- Closes the top of a palletizer's hollow column against falling objects and ties its two side walls together. Slits up to 20 mm are acceptable.
- The side walls are 5 mm thick and stand 290 mm apart inside. Their flanges leave 283 mm of depth, with inner bend radii of 7 mm in the corners. The flanges' inner faces lie 7 and 290 mm from the column's rear face; between the flanges, the front wall lies at 295 mm.
- Four M6 × 12 screws come in through the side walls, 22 mm below the top edge, at 50 and 250 mm from the rear face. Nobody can reach inside to hold a nut.
- It must lift out for work on the drive below. No load but its own weight and the walls' spring.
- Indoors, wiped with damp cloths. 20 a year.

A flat lid could not take screws from the side, so the sheet gets a lip folded down at each end. It is 3 mm 304, laser-cut and bent, bare like the column.

Over the lips it measures 288, which leaves 1 mm to the wall at each side. At 290, exactly the distance between the walls, it has no play, and a bend or weld a few tenths out makes it jam on its way in or out. The screws draw lips and walls together across the 1 mm at each side. The lips are 38 deep, which leaves flat metal around the screws 22 mm down. Each lip has two 8.7 mm holes for pressed-in M6 nuts, because no spanner gets inside.

From back to front the cap runs from 16 to 281 mm. That clears the column's inner bend radii by 2 mm at each end, so they do not stop it dropping in from above. Slits of 9 and 14 mm remain behind and in front: it stops dropped things but not fine dust.

The part in build123d (millimetres):

```python
"""Cap."""

from functools import cache
from build123d import *

CLINCH = {4: (5.4, 7.9, 2), 6: (8.7, 11, 4)}  # self-clinching nuts: shank, body, height
col_w = 300
col_h = 3430
col_t = 5
top_row = col_h - 22
side_screw_ys = (50, 250)
web_t = 3
web_r = 4
web_lip = 38
web_play = 1  # to the wall at each side, so that it drops in and lifts out; the screws draw it up
web_ys = (16, 281)
web_drop = col_h - top_row
X = Vector(1, 0, 0)
Z = Vector(0, 0, 1)
LOW = (Align.CENTER, Align.CENTER, Align.MIN)
SIDES = (-1, 1)


def aim(point, way, x=None):
    """A place at the point whose z axis is way."""
    return Plane(origin=point, z_dir=way, x_dir=x).location


def bosses(points, way, d, length, mode=Mode.ADD):
    with Locations(*[aim(p, way) for p in points]):
        Cylinder(d / 2, length, align=LOW, mode=mode)


def holes(points, way, d, depth):
    bosses(points, way, d, depth, Mode.SUBTRACT)


def polygon(points):
    area = sum(a[0] * b[1] - a[1] * b[0] for a, b in zip(points, points[1:] + points[:1]))
    return Wire.make_polygon(points if area > 0 else points[::-1])


def outline(points, r=0):
    face = Face(polygon(points))
    return face.fillet_2d(r, face.vertices()) if r else face


def folded(line, t, r):
    """The section of a sheet folded at right angles: one face follows the line, the metal lies to its left, r is the inner radius."""
    line = [Vector(p) for p in line]
    ways = [(b - a).normalized() for a, b in zip(line, line[1:])]
    lefts = [Z.cross(w) * t for w in ways]
    other = [p + s for p, s in zip(line, [lefts[0], *(a + b for a, b in zip(lefts, lefts[1:])), lefts[-1]])]
    with BuildSketch() as s:
        add(outline([(p.X, p.Y) for p in line + other[::-1]]))
        for k in range(1, len(line) - 1):
            turns_left = ways[k - 1].cross(ways[k]).Z > 0
            for corner, radius in ((line[k], r + t * turns_left), (other[k], r + t * (not turns_left))):
                fillet(s.vertices().sort_by_distance(corner)[0], radius)
    return s.sketch


def web():
    """A plate across the column, with a lip folded down at each side."""
    w = col_w / 2 - col_t - web_play
    extrude(Plane.XZ.offset(-web_ys[1]) * folded([(w, -web_lip), (w, 0), (-w, 0), (-w, -web_lip)], web_t, web_r), amount=web_ys[1] - web_ys[0])
    for s in SIDES:
        holes([(s * w, y, -web_drop) for y in side_screw_ys], X * -s, CLINCH[6][0], web_t)


@cache
def make_cap():
    with BuildPart() as p:
        web()
    return p.part


result = make_cap()
```
